Closes the front of a vane vacuum pump's chamber and carries the rotor's free end. Datum: rotor axis and the cylinder's end face; X to the left and Y up, seen along the axis toward the motor.

- Chamber bore 80 mm, centred at Y −5.5, sealed by an 86 x 2 mm O-ring. The rotor runs 0.03 mm from this part.
- M6 socket screws 53 mm from the bore's centre at 40, 90, 180, 245 and 320°; 5 mm dowels at 78 and 258°, standing out 15 mm.
- Rotor journal 20 mm across, 13 mm long, in a needle bearing 26 mm across and 10 mm wide.
- Oil arrives at X 0, Y −57 through a 4 mm hole, sealed by a 5 x 1.5 mm O-ring. It passes a jet screwed in from below (M8 x 1, 26 mm long, neck 17 mm, on a 1 mm washer) to the bearing, then to the vanes' roots, 10 to 20 mm from the axis.
- Keep 11 mm key passages free at (47.4, 47.4), (−47.4, 47.4), (−47.4, −47.4) and (62.1, −25.1).
- Vacuum inside; 85 °C.
- Quantity: 1,500 yearly.

With 0.03 mm to the rotor, the face must stay flat and grow with the cylinder, so this is grey iron, sand cast, milled and ground. The plate is 17 mm thick, with pockets 8 mm deep between 3.5 mm ribs. Even the 9 mm floor alone, held at 43 mm radius, sags only about 0.003 mm under 1 bar.

The hub is closed, so the shaft needs no seal here. The bearing sits 2 mm behind the face, against a shoulder. A recess 38 mm across and 2 mm deep in front of it joins the vane roots, so oil pushed out by a sinking vane reaches a rising one.

The jet enters a flat 70 mm below the axis and feeds a 6 mm riser. The bearing covers 4 mm of the riser's mouth; the other 2 mm open behind it and let the oil in. The jet's rib stands 18.5 mm from the face; at 17 mm only 1.8 mm of iron would cover the jet's hole. The side wing stops at 56 mm and steps in at the top, clear of the key passages.

CAD program (FreeCAD, mm):

```python
"""End cover."""

import FreeCAD as App
import Part
from FreeCAD import Vector
from math import cos, radians, sin, sqrt, tan


def polar(r, angle, centre=Vector(0, 0, 0)):
    return centre + Vector(r * cos(radians(angle)), r * sin(radians(angle)), 0)


DRAFT, STOCK = 1, 2  # of the sand castings
M6_CLEAR, M6_SINK_D, M6_SINK = 6.6, 11, 6.5
GROOVE_W = 2.7
GROOVE_DEPTH = 1.5
THIN_DEPTH = 1.1
OFFSET = 5.5
CENTRE = Vector(0, -OFFSET, 0)
ROOT_ROOM_D, ROOT_ROOM = 38, 2  # at each end: the oil under a sinking vane passes to a rising one
NEEDLE_D = 26
NEEDLE_W = 10
NEEDLE_SEAT_D = NEEDLE_D - 0.02  # N6
NEEDLE_LEAD = 0.6
SHOULDER_D = 23  # stops the needle bearing; its oil comes in behind
SHOULDER_DEPTH = 14.5
BARREL_R, LUG_R, BOLT_R = 52.5, 7.5, 53
BOLTS = [polar(BOLT_R, a, CENTRE) for a in (40, 90, 180, 245, 320)]
DOWELS = [polar(BOLT_R, a, CENTRE) for a in (78, 258)]
DOWEL_D = 5
GALLERY = Vector(0, -57, 0)  # the oil way under the bore
GALLERY_D = 4
COVER_T, HUB_T, HUB_R = 17, 18.5, 24
COVER_WING = [(15, -49), (56, -49), (56, 26), (39, 36), (39, 51), (0, 51)]
RIB_T, RIB_ANGLES, POCKET_R, POCKET_DEPTH = 3.5, range(60, 301, 30), 44, 8
OIL_RIB_R, RIB_ROOT, JET_Y, COVER_JET_Z = 7.5, Vector(-1, -61, 0), -70, -11
RING_D = 86  # O-ring round the bore
JET_NECK = 17
JET_L = 26
JET_THREAD = (8, 1)
JET_WASHER_T = 1


# A profile is a list of rounds (centre, radius), counterclockwise, each tangent
# to the next or joined to it by a straight. Inside rounds have a negative radius.

def outline(rounds, z, inset):
    """The wire round a profile at a height, moved inwards by the inset."""
    normals = []
    for (p, p_r), (q, q_r) in zip(rounds, rounds[1:] + rounds[:1]):
        u = q - p
        k = (p_r - q_r) / u.Length
        u.normalize()
        s = sqrt(max(0, 1 - k * k))
        if s < 1e-4:
            s = 0
        normals.append(u * k + Vector(u.y, -u.x, 0) * s)
    arcs = []
    for i, (p, r) in enumerate(rounds):
        n0, n1 = normals[i - 1], normals[i]
        middle = (n0 + n1).normalize()
        arcs.append([p + n * (r - inset) + Vector(0, 0, z) for n in (n0, middle, n1)])
    edges = []
    for arc, following in zip(arcs, arcs[1:] + arcs[:1]):
        edges.append(Part.Arc(*arc).toShape())
        if (following[0] - arc[2]).Length > 1e-3:
            edges.append(Part.LineSegment(arc[2], following[0]).toShape())
    return Part.Wire(edges)


def corner(a, b, c, r=4):
    """The round in the outside corner b."""
    u, v = (b - a).normalize(), (c - b).normalize()
    m, n = Vector(u.y, -u.x, 0), Vector(v.y, -v.x, 0)
    return b - (m + n) * (r / (1 + m.dot(n))), r


def blend(a, b, r=3):
    """The round in the inside corner between two rounds."""
    (p, p_r), (q, q_r) = a, b
    d = (q - p).Length
    u = (q - p).normalize()
    along = (d ** 2 + (p_r + r) ** 2 - (q_r + r) ** 2) / (2 * d)
    return p + u * along + Vector(u.y, -u.x, 0) * sqrt((p_r + r) ** 2 - along ** 2), -r


def blend_side(a, start, end, way, r=3):
    """The round in the inside corner between a round and a straight, after the round (way 1) or before it (-1)."""
    p, p_r = a
    u = (end - start).normalize()
    n = Vector(u.y, -u.x, 0)
    out = r - (p - start).dot(n)
    return p + n * out + u * (way * sqrt((p_r + r) ** 2 - out ** 2)), -r


def reach(p, u, centre, r):
    """Where the line from p along u meets a circle."""
    q = p - centre
    along = q.dot(u)
    return p + u * (sqrt(along ** 2 - q.dot(q) + r ** 2) - along)


def pocket(start, end, r=2):
    """A pocket between two ribs, each given by its angle and half its thickness."""
    outer, inner = [], []
    for (angle, half), side in ((start, 1), (end, -1)):
        u = polar(1, angle)
        foot = Vector(-u.y, u.x, 0) * (side * (half + r))
        outer.append((reach(foot, u, CENTRE, POCKET_R - r), r))
        inner.append((reach(foot, u, Vector(0, 0, 0), HUB_R + r), r))
    rounds = [outer[0], (CENTRE, POCKET_R), outer[1], inner[1], (Vector(0, 0, 0), -HUB_R), inner[0]]
    floor = POCKET_DEPTH - COVER_T
    solid = Part.makeLoft([outline(rounds, -COVER_T, 0),
                           outline(rounds, floor, POCKET_DEPTH * tan(radians(4)))], True, True)
    return solid.makeFillet(1.2, [e for e in solid.Edges if e.CenterOfMass.z > floor - 0.01])


def drill(places, d, depth, z=0):
    """Upright holes from a height, upwards or (depth < 0) downwards."""
    return [Part.makeCylinder(d / 2, abs(depth), p + Vector(0, 0, min(z, z + depth))) for p in places]


def drill_jet(d, depth):
    """A hole from the jet's seat towards the bore."""
    return Part.makeCylinder(d / 2, depth, Vector(0, JET_Y, COVER_JET_Z), Vector(0, 1, 0))


def end_cover_casting():
    slope = tan(radians(DRAFT))

    # oil rib
    top, tip = OIL_RIB_R - STOCK * slope, OIL_RIB_R - (HUB_T + STOCK) * slope
    section = Part.makePolygon([Vector(-top, JET_Y, 0), Vector(top, JET_Y, 0),
                                Vector(tip, JET_Y, -HUB_T), Vector(-tip, JET_Y, -HUB_T),
                                Vector(-top, JET_Y, 0)])
    rib = Part.Face(section).extrude(Vector(0, -HUB_R + 4 - JET_Y, 0))
    rib = rib.makeFillet(6, [e for e in rib.Edges
                             if e.CenterOfMass.z < -HUB_T + 0.01 and abs(e.CenterOfMass.x) > 1])

    # plate with its wing and lugs
    wing = [Vector(x, y, 0) for x, y in COVER_WING]
    barrel = (CENTRE, BARREL_R)
    bolts = [(p, LUG_R) for p in BOLTS]
    dowels = [(p, LUG_R) for p in DOWELS]
    rounds = [blend_side(barrel, wing[0], wing[1], 1),
              corner(*wing[0:3]),
              corner(*wing[1:4]),
              blend_side(bolts[0], wing[2], wing[3], -1),
              bolts[0],
              blend_side(bolts[0], wing[3], wing[4], 1),
              corner(*wing[3:6]),
              blend_side(dowels[0], wing[4], wing[5], -1)]
    lugs = [dowels[0], bolts[1], barrel, bolts[2], barrel, bolts[3], dowels[1], (RIB_ROOT, LUG_R), barrel]
    for a, b in zip(lugs, lugs[1:]):
        rounds += [a, blend(a, b)]
    rounds.append(barrel)
    plate = Part.makeLoft([outline(rounds, 0, STOCK * slope),
                           outline(rounds, -COVER_T, (COVER_T + STOCK) * slope)], True, True)
    plate = plate.makeFillet(1, [e for e in plate.Edges if e.CenterOfMass.z < -COVER_T + 0.01])

    # pockets between the ribs
    ribs = [(a, OIL_RIB_R if a == 270 else RIB_T / 2) for a in RIB_ANGLES]
    ribs = [(42, 0)] + ribs + [(318, 0)]
    plate = plate.cut([pocket(a, b) for a, b in zip(ribs, ribs[1:])])

    # hub
    hub_r, hub_h = HUB_R - 0.5, HUB_T - COVER_T
    hub = Part.makeCone(hub_r - hub_h * sin(radians(20)), hub_r, hub_h, Vector(0, 0, -HUB_T))
    return plate.multiFuse([hub, rib]).removeSplitter()


axis = [Vector(0, 0, 0)]

ring_groove = Part.makeCylinder(RING_D / 2 + GROOVE_W, GROOVE_DEPTH, CENTRE - Vector(0, 0, GROOVE_DEPTH))
ring_groove = ring_groove.cut(Part.makeCylinder(RING_D / 2, GROOVE_DEPTH, CENTRE - Vector(0, 0, GROOVE_DEPTH)))

tools = [ring_groove]
tools += drill(axis, SHOULDER_D, -SHOULDER_DEPTH)

# needle seat with its lead
tools += drill(axis, NEEDLE_SEAT_D, -NEEDLE_W, -ROOT_ROOM)
tools.append(Part.makeCone(NEEDLE_SEAT_D / 2 - NEEDLE_LEAD / sqrt(3), NEEDLE_SEAT_D / 2 + NEEDLE_LEAD / sqrt(3),
                           2 * NEEDLE_LEAD, Vector(0, 0, -ROOT_ROOM - 2 * NEEDLE_LEAD)))

# bolts and dowels
tools += drill(BOLTS, M6_CLEAR, -COVER_T)
tools += drill(BOLTS, M6_SINK_D, M6_SINK, -COVER_T)
tools += drill(DOWELS, DOWEL_D + 0.02, -COVER_T)
tools += drill(DOWELS, 8, 2.5, -COVER_T)

# The room at the vanes' roots, and the way to its bearing through a jet: O-ring recess, gallery, neck room, thread, riser.
tools += drill(axis, ROOT_ROOM_D, -ROOT_ROOM)
tools += drill([GALLERY], 8, -THIN_DEPTH)
tools += drill([GALLERY], GALLERY_D, COVER_JET_Z)
thread_d, pitch = JET_THREAD
tools.append(drill_jet(8.5, JET_NECK - JET_WASHER_T))
tools.append(drill_jet(thread_d, JET_L + 1))
tools.append(drill_jet(thread_d - pitch, JET_L + 1 + 2 * pitch))  # under the thread: core size, two pitches deeper
tools.append(drill_jet(6, -JET_Y - SHOULDER_D / 2 + 1))

result = end_cover_casting().cut(tools).removeSplitter()
Part.show(result)
```
